On the outside of each folding tool's steel handle, a cover must give the fingers a smooth side and hide two flush rivets; 400,000 of this hand are needed a year. From the front rivet, with x along the handle and y toward its open rim, the 1.2 mm wall offers a 4 mm hole at (11, 1.8) and a slot 4 mm wide and 5 mm long at (77, 1.8). The handle spans about x = -8 to 94 and y = -8.1 to 7.5, with a finger notch of R9 centred at (47, 11.8); below the wall, at y = -5.2, open slits run beside moving spring tongues up to x = 33.5 and from x = 66, and the tongues stay 1.4 mm inside the wall's outer face. The cover may stand 3 mm proud, and sees finger pressure, knocks, water and -10 to 60 °C.

ABS, injection moulded in black with a matt cavity, suits a light cover made in this number. The plate is 2.2 mm thick, follows the handle's outline and notch, and has its outer edges rounded to 1.5 mm for the fingers.

Two hollow pegs of 4.1 mm press into the 4 mm openings. They are 1.1 mm high, so they end inside the wall. Over the 66 mm between them, ABS grows about 0.2 mm more than steel for 40 °C; the rear peg can slide 0.45 mm each way in its slot.

A 0.3 mm deep bed on the flat back takes an elastic adhesive, which carries the peel that pegs alone would not. Along the back edge, two skirts as high as the pegs close most of each slit and stay 0.3 mm clear of the tongues.

CAD program (FreeCAD, mm):

```python
"""Scale A. Pressed on by its pegs and bonded with an elastic adhesive; it lies flat over the flush rivets."""

import math

import FreeCAD as App
import Part
from FreeCAD import Vector

EDGE_Y = 7.5
SCALE_BACK_Y = -8.1
NOTCH_X, NOTCH_R, NOTCH_DEPTH = 47, 9, 4.7
HANDLE = [(92.5, SCALE_BACK_Y, 3.5), (95, -0.5, 14), (92.3, EDGE_Y, 3), (-6.9, EDGE_Y, 6.8), (-7.9, 0.3, 8), (-6.9, -6, 5), (8, SCALE_BACK_Y, 40)]
FRONT_ROOT = 32
REAR_ROOT = 67.5
SCALE_T, SCALE_ROUND = 2.2, 1.5
PEGS = [(11, 1.8), (77, 1.8)]
PEG_D = 4
PEG_GRIP = 0.1
PEG_H, SKIRT_W, SKIRT_X = 1.1, 1.2, (5, 90)  # a skirt as high as the pegs closes the slit beside each tongue
GLUE_BED, GLUE_DEPTH = [(6, -4.2, 1), (82, -4.2, 1), (82, -1, 1), (6, -1, 1)], 0.3
RIVET_LEAD = 0.2


def corner_arcs(corners):
    """The start, middle and end of the arc that rounds each corner."""
    points = [Vector(x, y, 0) for x, y, r in corners]
    arcs = []
    for i, (x, y, r) in enumerate(corners):
        corner = points[i]
        back = (points[i - 1] - corner).normalize()
        ahead = (points[(i + 1) % len(points)] - corner).normalize()
        half = back.getAngle(ahead) / 2
        reach = r / math.tan(half)
        middle = (back + ahead).normalize() * (r / math.sin(half) - r)
        arcs.append((corner + back * reach, corner + middle, corner + ahead * reach))
    return arcs


def rounded(arcs):
    """The face inside an outline."""
    edges = []
    for arc, following in zip(arcs, arcs[1:] + arcs[:1]):
        edges.append(Part.Arc(*arc).toShape())
        if arc[2].distanceToPoint(following[0]) > 1e-6:
            edges.append(Part.LineSegment(arc[2], following[0]).toShape())
    return Part.Face(Part.Wire(edges))


def handle_outline():
    r = 1  # rounds the notch corners
    up = Vector(0, 1, 0)
    centre = Vector(NOTCH_X, EDGE_Y - NOTCH_DEPTH + NOTCH_R, 0)
    dx = math.sqrt((NOTCH_R + r) ** 2 - (centre.y - EDGE_Y + r) ** 2)
    notch_corners = []
    for x in (NOTCH_X + dx, NOTCH_X - dx):
        c = Vector(x, EDGE_Y - r, 0)
        inward = (centre - c).normalize()
        notch_corners.append((c + up * r, c + (up + inward).normalize() * r, c + inward * r))
    right, left = notch_corners
    notch = (right[2], Vector(NOTCH_X, EDGE_Y - NOTCH_DEPTH, 0), left[2])

    # the notch lies on the edge between the third and fourth corners
    arcs = corner_arcs(HANDLE)
    return rounded(arcs[:3] + [right, notch, left[::-1]] + arcs[3:])


outline = handle_outline()

scale = outline.extrude(Vector(0, 0, SCALE_T))
top_edges = [e for e in scale.Edges if e.BoundBox.ZMin > SCALE_T / 2]
scale = scale.makeFillet(SCALE_ROUND, top_edges)
scale = scale.cut(rounded(corner_arcs(GLUE_BED)).extrude(Vector(0, 0, GLUE_DEPTH)))

below = outline.extrude(Vector(0, 0, -PEG_H))
for start, end in ((SKIRT_X[0], FRONT_ROOT + 1), (REAR_ROOT - 1, SKIRT_X[1])):
    skirt = Part.makeBox(
        end - start, 2 * SKIRT_W, PEG_H, Vector(start, SCALE_BACK_Y - SKIRT_W, -PEG_H)
    ).common(below)
    scale = scale.fuse(skirt)

for x, y in PEGS:
    base = Vector(x, y, -PEG_H)
    peg = Part.makeCylinder((PEG_D + PEG_GRIP) / 2, PEG_H, base)
    peg = peg.cut(Part.makeCylinder(PEG_D / 4, PEG_H, base))
    tip_edges = [e for e in peg.Edges if e.BoundBox.ZMax < -PEG_H / 2]
    scale = scale.fuse(peg.makeChamfer(RIVET_LEAD, tip_edges))

result = scale.removeSplitter()
Part.show(result)
```
